After a goal in a foosball table, the 34 mm ball drops behind the goal wall and must roll sideways to a tray, without power and without getting lost in the cabinet. Heights are below the glass, sideways distances from the table's middle. The ball falls through an opening 212 mm wide, which reaches 108.5 mm out from the end panel's inner face; the board round it has its underside at 17 mm. The side walls stand at 351 mm. On one side the tray begins at 345 mm, about 105 mm wide inside, with its floor at 132 mm and its middle 56 mm out from the end panel's inner face. The cabinet's lower edge is at 157 mm. The end panel is 18 mm plywood and can take screws. On its inner face the goal's back comes down to 32 mm, and the corner brackets, within 55 mm of the side walls, to 30.5 mm. We need 4,000 a year.

Catching the ball anywhere under the opening calls for a trough as wide as the opening is deep: 110 mm, fixed against the end panel. It has one section along its whole length, so it is extruded in PVC with 3 mm walls and sawn to 689 mm.

It is mounted with a fall of 2 degrees, 24 mm from end to end, and its ends are mitred to stand upright. The floor is a vee, 30 degrees each side, which leads the ball to the middle of the tray and ends about 5 mm above the tray's floor. The rear wall passes 3 mm under the bracket at the high end. The front wall is 14 mm taller than the rear one. Even at the low end it leaves only 26.5 mm under the board, too little for the ball to escape.

Three 4.8 mm holes in the rear wall take the screws, and 12 mm holes opposite them let the driver through.

CAD program (CadQuery, mm):

```python
"""Return channel, drawn level. Mounted, it falls 2 degrees toward +x, where the ball tray is, and its mitred ends stand upright.

The origin is at mid-length and mid-width on the line of the screws, 65.5 mm below the glass; the end panel is toward -y.
"""

from math import cos, radians, tan
import cadquery as cq

GLASS_W = 700
GLASS_GAP = 1
WALL_T = 27
SIDE_X = GLASS_W / 2 + GLASS_GAP
SCREW_HOLE = 4.8
TRAY_L = 33
TRAY_PLAY = 0.5
CHANNEL_W = 110
CHANNEL_T = 3
CHANNEL_FALL = 2
CHANNEL_VEE = 30
CHANNEL_LOW, CHANNEL_BACK, CHANNEL_FRONT = -50, 20, 34  # the vee's root and the walls' tops, from the line of the screws
CHANNEL_END, CHANNEL_SCREW_X, DRIVER_HOLE = SIDE_X + WALL_T - TRAY_L - TRAY_PLAY, (-250, 0, 250), 12


def channel_section():
    """A trough with a vee floor, which breaks the ball's bounce and leads it to the middle of the tray."""
    def skin(inset):
        y, root = CHANNEL_W / 2 - inset, CHANNEL_LOW - (CHANNEL_T - inset) / cos(radians(CHANNEL_VEE))
        knee = root + y * tan(radians(CHANNEL_VEE))
        return [(-y, CHANNEL_BACK), (-y, knee), (0, root), (y, knee), (y, CHANNEL_FRONT)]

    return skin(0) + skin(CHANNEL_T)[::-1]


half = CHANNEL_END / cos(radians(CHANNEL_FALL))
lean = CHANNEL_W * tan(radians(CHANNEL_FALL))
mitres = (
    cq.Workplane("XZ")
    .polyline([
        (-half + lean, -CHANNEL_W),
        (half + lean, -CHANNEL_W),
        (half - lean, CHANNEL_W),
        (-half - lean, CHANNEL_W),
    ])
    .close()
    .extrude(CHANNEL_W, both=True)
)
channel = (
    cq.Workplane("YZ")
    .polyline(channel_section())
    .close()
    .extrude(half + CHANNEL_W, both=True)
    .intersect(mitres)
)
for s, d in ((-1, SCREW_HOLE), (1, DRIVER_HOLE)):
    channel = channel.cut(
        cq.Workplane("XZ", origin=(0, s * CHANNEL_W / 2, 0))
        .pushPoints([(x, 0) for x in CHANNEL_SCREW_X])
        .circle(d / 2)
        .extrude(2 * CHANNEL_T, both=True)
    )

result = channel
```
